On a resin tank's lid, a gearmotor drives a 12 mm stirrer shaft that comes up from below. This part carries the motor and seals the shaft against vacuum in the tank. The motor's flange is 90 mm square, with four M6 screws at ±36.75 mm, a 43.9 mm pilot 3 mm high and a 12 mm shaft 20 mm long. The shafts meet in a rigid clamping coupling, 30 mm in diameter and 30 long, centred on the motor shaft's end, and its screws must be reached with a key. Below is a flat pad with M6 threads on the same square and a 16 mm hole. A 12 x 22 x 7 shaft seal, a flat ring 32 x 44 x 2 and a ribbed rubber plug for a 30 mm hole are bought. Torque peaks at 4 N m. 150 a year.

The motor's pilot, the seal and the shaft share one axis, so I bore them in one body: a 6061-T6 block, 90 mm square like the motor and 48 high.

A 44 mm bore from the top takes the pilot and leaves 7 mm round the coupling. The coupling ends 20 + 15 = 35 mm below the motor and the bore is 37 deep, so 2 mm stays free. Below is an 11 mm floor with a 13 mm shaft hole.

The seal sits in that floor, in a 22 mm bore open downward. Vacuum pulls it towards the tank, and the pad, 1.5 mm below it with a hole of only 16 mm, keeps it from leaving the bore. Around it a recess 1.5 mm deep takes the 2 mm ring and sets its squeeze to a quarter, however hard the screws are tightened.

A 30 mm window in one side, 28 mm up, faces the coupling's middle for the key. The rubber plug must shut it before the stirrer runs, because the turning coupling is only 30 mm inside, within a finger's reach. Four 6.6 mm holes let the motor's long screws clamp the whole stack.

The model, in FreeCAD:

```python
"""Stirrer housing."""

import FreeCAD as App
import Part
from FreeCAD import Vector

UP = Vector(0, 0, 1)
DOWN = Vector(0, 0, -1)
BACK = Vector(0, 1, 0)


def grid(xs, ys, zs):
    """All points of a hole pattern; each coordinate is a number or several."""
    xs, ys, zs = [v if isinstance(v, (tuple, list, range)) else (v,) for v in (xs, ys, zs)]
    return [(x, y, z) for x in xs for y in ys for z in zs]


def both(v, about=0):
    return (about - v, about + v)


CLEAR = {3: 3.4, 4: 4.5, 5: 5.5, 6: 6.6}
SQUEEZED = 0.75
STIRRER = 90
STIRRER_HOLES = 36.75
LANTERN_H = 48
STIR_SHAFT = 12
STIR_SEAL = (12, 22, 7)
STIR_GASKET = (32, 44, 2)
STIR_WINDOW = (30, 28)


def drill(shape, points, way, d, depth, lead=0):
    """Holes whose mouths lie at the points and look along way; lead is a chamfer of the mouth."""
    for p in points:
        shape = shape.cut(Part.makeCylinder(d / 2, depth, Vector(*p), -way))
        if lead:
            shape = shape.cut(Part.makeCone(d / 2 + lead, d / 2, lead, Vector(*p), -way))
    return shape


STIRRER_SCREWS = grid(both(STIRRER_HOLES), both(STIRRER_HOLES), 0)
STIR_ROOM = 44
STIR_FLOOR = 11
STIR_RECESS = SQUEEZED * STIR_GASKET[2]


def make_stirrer_housing():
    housing = Part.makeBox(STIRRER, STIRRER, LANTERN_H, Vector(-STIRRER / 2, -STIRRER / 2, 0))
    corners = [e for e in housing.Edges if e.BoundBox.ZLength > LANTERN_H / 2]
    housing = housing.makeFillet(4, corners)
    housing = drill(housing, [(0, 0, LANTERN_H)], UP, STIR_ROOM, LANTERN_H - STIR_FLOOR, 0.5)
    housing = drill(housing, [(0, 0, 0)], DOWN, STIR_GASKET[1] + 0.2, STIR_RECESS)
    housing = drill(housing, [(0, 0, STIR_RECESS)], DOWN, *STIR_SEAL[1:], 0.5)
    housing = drill(housing, [(0, 0, 0)], DOWN, STIR_SHAFT + 1, STIR_FLOOR)
    housing = drill(housing, [(0, STIRRER / 2, STIR_WINDOW[1])], BACK, STIR_WINDOW[0], STIRRER / 2)  # for the key of the coupling
    housing = drill(housing, STIRRER_SCREWS, DOWN, CLEAR[6], LANTERN_H)
    return housing.removeSplitter()


result = make_stirrer_housing()
Part.show(result)
```
